This housing turns on a palletizing robot's base, encloses the first joint and carries the shoulder. Heights are from the top face of the fixed foot below, on the turning axis.

- Gear: 170 mm wide, top at 61 mm; centred on 134 mm, 3 mm deep; sixteen M6 on 122 mm, screwed from above.
- Lip seal in the mouth: 173 mm outside.
- Motor: seat at 70.5 mm, pilot 103 mm, four M5 on 141 mm; true to the gear within 0.02 mm. It is 150 mm wide. Opposite the shoulder, its leads reach 95 mm from the axis.
- Output screws on 158 mm: reachable by key from above.
- Shoulder: upright face 122 mm out, centred at 120 mm; twelve M8 on 164 mm, pilot 136 mm, 6 mm dowel. The harness leaves here.
- Cap: 193 mm up on the axis, sloping 17° down away from the shoulder; three M3.
- Loads: 802 N m turning, 1,147 N m from the shoulder.
- 120 a year.

Two crossing barrels with a wall across them suit a casting. Milled from solid, the housing would start as a 30 kg block, and 120 a year doesn't carry a die. So it is sand-cast in A356 round one core, heat-treated and machined.

The walls are 6 mm. In the shoulder branch, 188 mm outside, 1,147 N m taken as bending gives about 8 MPa, so casting and stiffness set the wall, not strength.

The barrel has a 96 mm radius and is drawn out 36 mm away from the shoulder. A round one would have its inner wall at 90 mm, and the leads need 95.

A bulkhead, 9.5 mm thick at the seats, takes the gear from below and the motor from above, which keeps their registers close together. Two 9 mm holes through it admit a key to the output screws but hold back their 10 mm heads. The cap's M3 threads sit in 9.6 mm bosses.

The model, in CadQuery:

```python
"""Base housing."""

import math
import cadquery as cq

BASE_SEAM = 1325
SHOULDER_Z = 1445
SHOULDER_SEAM = 122
EDGE = 0.5  # lead-in chamfer
BREAK = 0.4  # of the cut edges that a hand meets
SPLINE_PLAY = 0.01
MARK = (1.6, 8)  # width and length of the notches that meet across each joint's seam at its zero
RUNNING_GAP = 0.6

# The gear and its motor. z runs from the driven link's face toward the cap
top = 8 + 53
skirt = 173  # the housing's bore round the gear
pilot = (134, 3)  # in the bulkhead: diameter, depth
fixing = (122, 16, 6.6)  # the circular spline's screws: circle, count, clearance
output_circle = 158
keyholes = (60, 300)  # angles of the holes in the bulkhead through which a key reaches the output screws
keyhole = 9
hub = 103  # the housing's pilot, wide enough for the wave generator to come out with it
foot = 16  # of the barrel, above the heads of the gear's screws
shield = (150, 141, 5)  # outside, tie circle, tie screw
bulkhead = top - pilot[1]
seat = top + 9.5

# An obround barrel along z, drawn out toward -x, with a round neck at z = 0 and a branch along +x.
radius = 96
stretch = 36
neck = 186
step = 29  # where the barrel begins
length = 245  # to the top of the cap
edges = (8, 14)  # radii at the step and at the cap
branch = (188, SHOULDER_Z - BASE_SEAM, SHOULDER_SEAM)  # diameter, height of its axis, length
seam = (52, 17)  # the cap's depth on the axis, and the seam's slope in degrees
wall = 6
inset = 7.5  # cap screws from the skin

# The branch's bolted face: tapped circle, pilot bore and one dowel
mount_circle, mount_count = 164, 12
mount_screw, mount_core, mount_pitch = 8, 6.8, 1.25
mount_thread = 19
mount_pilot = 136
mount_dowel = 6

CAST_FILLET = 3
STEP_DRAFT = 3  # degrees
CAP_SEAT = 3
CAP_SEAT_D = 7.94
CAP_BOSS = (9.6, 20)  # diameter and height of a cap screw's boss


def polar(r, degrees):
    return r * math.cos(math.radians(degrees)), r * math.sin(math.radians(degrees))


def outline(points):
    """A face through corners (u, v), or (u, v, radius)."""
    corners = [p[:2] for p in points]
    face = cq.Sketch().polygon(corners + corners[:1])
    for u, v, r in (p for p in points if len(p) == 3):
        face = face.reset().vertices(cq.selectors.NearestToPointSelector((u, v, 0))).fillet(r)
    return face.reset()


def rod(d, z0, z1, x=0, y=0):
    return cq.Workplane("XY", origin=(x, y, z0)).circle(d / 2).extrude(z1 - z0)


def obround(points):
    """The half section (r, z[, radius]) turned about z, and drawn out toward -x."""
    section = outline(points)
    front = cq.Workplane("YZ").placeSketch(section).revolve(180, (0, 0), (0, -1))
    middle = cq.Workplane("YZ").placeSketch(section).extrude(-stretch).mirror("XZ", union=True)
    back = cq.Workplane("YZ", origin=(-stretch, 0, 0)).placeSketch(section).revolve(180, (0, 0), (0, 1))
    return front.union(middle).union(back)


def seam_z(x):
    return length - seam[0] + x * math.tan(math.radians(seam[1]))


def barrel_floor(wall):
    rise = radius * math.tan(math.radians(STEP_DRAFT))
    return [(0, step + wall - rise / 2), (radius - wall, step + wall + rise / 2, max(edges[0] - wall, CAST_FILLET))]


def barrel_end(wall):
    return [(radius - wall, length - wall, edges[1] - wall), (0, length - wall)]


def along_branch(d, x0, x1):
    return cq.Workplane(cq.Plane((x0, 0, branch[1]), (0, 0, -1), (1, 0, 0))).circle(d / 2).extrude(x1 - x0)


cap_screw_places = [polar(radius - inset, 28), polar(radius - inset, -28), (-stretch - radius + inset, 0)]
branch_face = cq.Plane((branch[2], 0, branch[1]), (0, 0, 1), (-1, 0, 0))  # z points into the piece

# The skin, with the rims of both faces broken
skin = (
    obround(barrel_floor(0) + barrel_end(0))
    .union(rod(neck, RUNNING_GAP, step + edges[0] + 8).faces("<Z").edges().chamfer(BREAK))
    .union(along_branch(branch[0], 0, branch[2]).faces(">X").edges().chamfer(BREAK))
)
slope_x, slope_z = polar(1, seam[1])
seam_plane = cq.Plane((0, 0, length - seam[0]), (slope_x, 0, slope_z), (-slope_z, 0, slope_x))
skin = skin.cut(cq.Workplane(seam_plane).rect(400, 400).extrude(200))

# The inside
flange = branch[2] - mount_thread - 1
r, under = radius - wall, top + 1
over = seat + round(0.6 * (top + foot - seat))  # the bulkhead's top as cast, round the motor's face
bore = (
    cq.Workplane("XZ", origin=(0, 0, branch[1]))
    .rect(flange, branch[0] / 2 - wall, centered=False)
    .revolve(360, (0, 0), (1, 0))
    .faces(">X").edges().fillet(CAST_FILLET)
)
block = cq.Workplane("XY", origin=(-2 * radius, -radius, under)).box(
    2 * radius + flange, 2 * radius, over - under, centered=False
)
room = (
    obround([*barrel_floor(wall), (r, under, CAST_FILLET), (0, under)])
    .union(obround([(0, over), (r, over, CAST_FILLET), *barrel_end(wall)]))
    .union(bore)
    .union(along_branch(mount_pilot, 0, branch[2] + 5))
    .cut(block)
    .union(along_branch(mount_pilot + 6, flange - 8, flange))
    .cut(rod(pilot[0] + 7, bulkhead, top + 2))
    .union(rod(skirt, -5, bulkhead - 3))
    .union(rod(hub, top - 10, top + foot + 5))
)
for x, y in cap_screw_places:
    room = room.cut(rod(CAP_BOSS[0], seam_z(x) - CAP_BOSS[1], length, x, y))

housing = skin.cut(room).cut(rod(shield[0], seat, top + foot))

# The gear's seat in the bulkhead, and the lead-ins of the bores
seat_r = (pilot[0] + SPLINE_PLAY) / 2
housing = housing.cut(
    cq.Workplane("XZ")
    .polyline([(0, bulkhead), (seat_r + EDGE, bulkhead), (seat_r, bulkhead + EDGE), (seat_r, top), (0, top)])
    .close()
    .revolve(360, (0, 0), (0, 1))
)
for d, mouth, into in (
    (hub, (0, 0, seat), (0, 0, -1)),
    (skirt, (0, 0, RUNNING_GAP), (0, 0, 1)),
    (mount_pilot, (branch[2], 0, branch[1]), (-1, 0, 0)),
):
    cone = cq.Solid.makeCone(d / 2 + EDGE, d / 2 - EDGE, 2 * EDGE, cq.Vector(*mouth), cq.Vector(*into))
    housing = housing.cut(cq.Workplane(obj=cone))

# Gear side: the circular spline's screws and the neck's zero marks
housing = housing.cut(
    cq.Workplane("XY", origin=(0, 0, top))
    .polarArray(fixing[0] / 2, 0, 360, fixing[1])
    .circle(fixing[2] / 2)
    .extrude(seat - top)
).cut(
    cq.Workplane("XY", origin=(0, 0, RUNNING_GAP))
    .polarArray(neck / 2, 0, 360, 4)
    .circle(MARK[0] / 2)
    .extrude(MARK[1])
)

# Cap side. The keyholes are smaller than the output screws' heads, so that these stay in the joint when it comes off its link.
housing = housing.cut(
    cq.Workplane("XY", origin=(0, 0, bulkhead))
    .polarArray(shield[1] / 2, 45, 360, 4)
    .circle(shield[2] / 2)
    .extrude(seat - bulkhead)
)
for angle in keyholes:
    housing = housing.cut(rod(keyhole, bulkhead - 1, over, *polar(output_circle / 2, angle)))
for x, y in cap_screw_places:
    z = seam_z(x) - CAP_SEAT
    housing = (
        housing.cut(rod(CAP_SEAT_D, z, z + CAP_SEAT + 2, x, y))
        .cut(rod(2.5, z - 10.5, z, x, y))
        .cut(rod(3, z - 9, z, x, y))  # threads are drawn at the major diameter
    )

# Branch: tapped circle, dowel and zero marks
for d, depth in ((mount_core, mount_thread + 3 * mount_pitch), (mount_screw, mount_thread)):
    housing = housing.cut(
        cq.Workplane(branch_face)
        .polarArray(mount_circle / 2, 0, 360, mount_count)
        .circle(d / 2)
        .extrude(depth)
    )
housing = housing.cut(
    cq.Workplane(branch_face)
    .pushPoints([polar(mount_circle / 2, 180 / mount_count)])
    .circle(mount_dowel / 2)
    .extrude(2 * mount_dowel + 1)
).cut(
    cq.Workplane(branch_face)
    .polarArray(branch[0] / 2, 0, 360, 4)
    .circle(MARK[0] / 2)
    .extrude(MARK[1])
)

result = housing
```
